Below a vehicle's roller deck, this part slides on two 12 mm shafts 600 mm apart and carries a guide rail above it; 300 a year. Midway between the shafts and level with them runs a lead screw, already in place when the part is fitted from below; its nut has a 10.2 mm body and two M3 screws 16 mm apart, and pulls with 123 N, while each shaft's flanged ball bush has a 21 mm body and four M4 screws on a 32 mm circle. The deck's underside is 28 mm above the shafts, with 14 mm slots centred 21.5 mm to both sides of each shaft, and its rollers, 39 to 251 mm to both sides of the lead screw, hang down to 5 mm above the shafts' axes; the rail's four M4 screws lie over these slots, 72 mm above the shafts, its top edge, 112 mm above them, may take 150 N at either end, 35 mm outboard of a shaft, and a stiffening plate screws on from below, 24 mm under the shafts, at ±40, ±160 and ±270 mm.

Nearly all the interfaces lie in one upright plane, so a laser-cut plate of aluminium 6061-T6, drilled afterwards, joins them without a weld or a bend. It is 8 mm thick, which leaves 2 mm of wall on each side of the M4 threads in its lower edge.

The long middle is a strip only 26 mm high, whose top passes 3 mm under the rollers; the plate below takes the bending. At the shafts it rises to 24 mm above their axes, 4 mm under the deck, and there holds the bushes in 21.25 mm bores.

Four prongs, 11 mm wide, pass the 14 mm slots with 1.5 mm on each side. If 150 N act on the rail's top at one end, the outer prong there takes at most 150 × 56.5 / 43 = 197 N. Over 88 mm this bends it with 17,300 N mm, which is 148 MPa, about half of what the alloy bears before it yields.

The nut's seat is a 10.6 mm slot open at the top, so the carrier goes up onto the nut with the screw already in place.

CAD program (FreeCAD, mm):

```python
"""Rail carrier, drawn as (x, height above the floor): the shafts' axes lie at x = -300 and 300, y = 370. The guide rail lies against the face at z = 0."""

import math
import FreeCAD as App
import Part
from FreeCAD import Vector

SLIDE_BUSH = (12, 21, 57, 42, 32)  # long flanged ball bush: shaft, body, length, flange, screw circle
SLIDE_X = 300
SLIDE_Z = 370
TONGUE_W = 29
PRONG_SLOT = 14
RAIL_SCREW_Z = 442
CARRIER_T, CARRIER_LOW, CARRIER_HIGH, CARRIER_END, PRONG_W, PRONG_TOP = 8, 346, 372, 394, 11, 452
STIFFENER_SCREWS_X = (-270, -160, -40, 40, 160, 270)
STIFFENER_TAP = 12
PRONG_X = (TONGUE_W + PRONG_SLOT) / 2
NUT_D = 10.2
NUT_PCD = 16
PITCH = {3: 0.5, 4: 0.7, 5: 0.8, 6: 1, 8: 1.25}
CLEAR = {3: 3.4, 4: 4.5, 5: 5.5, 6: 6.6, 8: 9}
SIDES = (1, -1)  # one for each shaft


def circle_of(pcd, count, start=45):
    return [(pcd / 2 * math.cos(math.radians(start + 360 * k / count)), pcd / 2 * math.sin(math.radians(start + 360 * k / count))) for k in range(count)]


def blind_tap(d, deep):
    """The room of a blind thread below z = 0, with its tap drill going two pitches deeper."""
    core, end = (d - PITCH[d]) / 2, deep + 2 * PITCH[d]
    thread = Part.makeCylinder(d / 2, deep, Vector(0, 0, -deep))
    drill = Part.makeCylinder(core, end - deep, Vector(0, 0, -end))
    tip = Part.makeCone(0, core, 0.6 * core, Vector(0, 0, -end - 0.6 * core))
    return thread.multiFuse([drill, tip])


RAIL_SCREWS = [(s * SLIDE_X + k * PRONG_X, RAIL_SCREW_Z) for s in SIDES for k in (-1, 1)]
CARRIER_TAPS = [(s * SLIDE_X + x, SLIDE_Z + z) for s in SIDES for x, z in circle_of(SLIDE_BUSH[4], 4)]
NUT_SCREWS = [(x, SLIDE_Z + z) for x, z in circle_of(NUT_PCD, 2, 0)]

out, back = SLIDE_X + PRONG_X + PRONG_W / 2, SLIDE_X - PRONG_X - PRONG_W / 2
half = [
    (out, CARRIER_LOW), (out, PRONG_TOP), (out - PRONG_W, PRONG_TOP), (out - PRONG_W, CARRIER_END),
    (back + PRONG_W, CARRIER_END), (back + PRONG_W, PRONG_TOP), (back, PRONG_TOP), (back, CARRIER_END),
    (back - 16, CARRIER_HIGH), (30, CARRIER_HIGH), (20, SLIDE_Z + 10),
]
points = [Vector(x, y, 0) for x, y in half + [(-x, y) for x, y in half[::-1]]]
outline = Part.Face(Part.makePolygon(points + points[:1]))
carrier = outline.extrude(Vector(0, 0, CARRIER_T))
carrier = carrier.makeFillet(3, [e for e in carrier.Edges if e.BoundBox.ZLength > CARRIER_T / 2])

# open at the top, so that it goes onto its nut from below
r, top = (NUT_D + 0.4) / 2, SLIDE_Z + 20
arc = Part.Arc(Vector(-r, SLIDE_Z, 0), Vector(0, SLIDE_Z - r, 0), Vector(r, SLIDE_Z, 0)).toShape()
sides = Part.makePolygon([Vector(r, SLIDE_Z, 0), Vector(r, top, 0), Vector(-r, top, 0), Vector(-r, SLIDE_Z, 0)])
slot = Part.Face(Part.Wire([arc] + sides.Edges)).extrude(Vector(0, 0, CARRIER_T))
carrier = carrier.cut(slot)

holes = []
for places, d in (([(s * SLIDE_X, SLIDE_Z) for s in SIDES], SLIDE_BUSH[1] + 0.25), (CARRIER_TAPS, 4), (NUT_SCREWS, 3), (RAIL_SCREWS, CLEAR[4])):
    for x, y in places:
        holes.append(Part.makeCylinder(d / 2, CARRIER_T, Vector(x, y, 0)))
tap = blind_tap(4, STIFFENER_TAP)
for x in STIFFENER_SCREWS_X:
    place = App.Placement(Vector(x, CARRIER_LOW, CARRIER_T / 2), App.Rotation(Vector(1, 0, 0), 90))
    holes.append(tap.transformed(place.toMatrix()))
carrier = carrier.cut(holes)

result = carrier
Part.show(result)
```
